Top cover for a floor-standing electrical cabinet, 2,000 a year. It closes the top, is seen from all sides and gets leaned on by hand. It comes off with a screwdriver and must be earthed through its screws.

Heights are down from its top face, y rearward from the front wall's outer face, x from the middle.

- Side rails: tops 1 down.
- A support rib 66 wide and 440 long, centred at y 257: top 1.3 down.
- Front wall's side flanges: faces at x ±123.7, M4 threads at y 9.5, 8.5 down.
- Rear panel: outer face at y 562.7, M4 threads at x ±50, 8.5 down.
- Side panels: outer faces at x ±124.7, top edges 14 down.
- At the front there is a gap from y 0 to 1.5, with the wall's edge 10 down.

The rails and the rib take the load of a hand, so the cover itself can be light: 1 mm DC01, punched, folded and powder-coated, with bare screw seats for the earth path.

Skirts close both sides and the rear. At the front they come down 13.5, which leaves a seam of 0.5 above the side panels. Behind y 15 the side skirts are 0.5 shorter; the rear one comes down the full 13.5. The outside is 250 wide, so each skirt's inner face clears the frame by 0.3, which takes up bend and paint tolerance. The screws draw the skirts in.

The front edge turns down 8 into the narrow gap. It stiffens the edge and ends 2 above the wall.

One countersunk screw a side sits flush near the front, where it can be seen. At the rear, two plain 4.5 holes take pan-head screws. The side skirts are folded first, then the front lip and the rear skirt between them.

The model, in CadQuery:

```python
"""Top cover."""

import math

import cadquery as cq

X, Y, Z = cq.Vector(1, 0, 0), cq.Vector(0, 1, 0), cq.Vector(0, 0, 1)
SIDES = (-1, 1)
WIDTH, DEPTH, HEIGHT = 250, 590, 655
FASCIA_DEPTH = 26
GROUND = 70  # floor to the underside of the base
SKIN = 1
FRAME = 1.5
HALF = WIDTH / 2
BACK = DEPTH - FASCIA_DEPTH
TOP_H = HEIGHT - GROUND
CLEAR = {3: 3.4, 4: 4.5, 5: 5.5, 6: 6.6, 8: 9}
FLUSH_HEAD = 7
SKIN_SINK = 0.7
SKIRT, COVER_LIP, SEAM = 13.5, 8, 0.5
SKIRT_STEP_Y = 15  # behind its screw the skirt is cut back by one seam
FRONT_SCREW_Y = 9.5
COVER_SCREW_H = 576.5
COVER_SCREW_X = 50


def flange(corner, out, up, length, height, t):
    """A square bend and its leg. corner: middle of the sharp outside edge; out: from the web to that edge; up: along the leg."""
    k = math.sqrt(0.5)
    return (
        cq.Workplane(cq.Plane(corner, out, out.cross(up)))
        .moveTo(-2 * t, 0)
        .threePointArc((-2 * t + 2 * t * k, 2 * t - 2 * t * k), (0, 2 * t))
        .lineTo(0, height)
        .lineTo(-t, height)
        .lineTo(-t, 2 * t)
        .threePointArc((-2 * t + t * k, 2 * t - t * k), (-2 * t, t))
        .close()
        .extrude(length / 2, both=True)
    )


def countersink(body, point, out, t, depth):
    """Seat for a flush M4 screw; out leads away from the metal."""
    return (
        body.copyWorkplane(cq.Workplane(cq.Plane(point, Y, out)))
        .pushPoints([(0, 0)])
        .cskHole(FLUSH_HEAD - 2 * depth, FLUSH_HEAD, 90, depth=t)
    )


flat, screw_z = HALF - 2 * SKIN, COVER_SCREW_H - TOP_H
lip_y = (FRAME - SKIN) / 2  # the front lip hangs free in the middle of the 1.5 gap
cover = (
    cq.Workplane("XY")
    .box(2 * flat, BACK - lip_y - 4 * SKIN, SKIN, centered=(True, False, False))
    .translate((0, lip_y + 2 * SKIN, -SKIN))
)
for s in SIDES:
    cover = cover.union(flange((s * HALF, BACK / 2, 0), X * s, -Z, BACK, SKIRT, SKIN))
    cover = countersink(cover, (s * HALF, FRONT_SCREW_Y, screw_z), X * s, SKIN, SKIN_SINK)

cover = cover.cut(
    cq.Workplane("XY")
    .box(WIDTH, BACK - SKIRT_STEP_Y, SEAM, centered=(True, False, False))
    .translate((0, SKIRT_STEP_Y, -SKIRT))
)
cover = cover.union(flange((0, lip_y, 0), -Y, -Z, 2 * (flat - SKIN), COVER_LIP, SKIN))
cover = cover.union(flange((0, BACK, 0), Y, -Z, 2 * (flat - SKIN), SKIRT, SKIN))
cover = (
    cover.copyWorkplane(cq.Workplane(cq.Plane((0, BACK, screw_z), X, Y)))
    .pushPoints([(s * COVER_SCREW_X, 0) for s in SIDES])
    .hole(CLEAR[4], SKIN)
)

result = cover
```
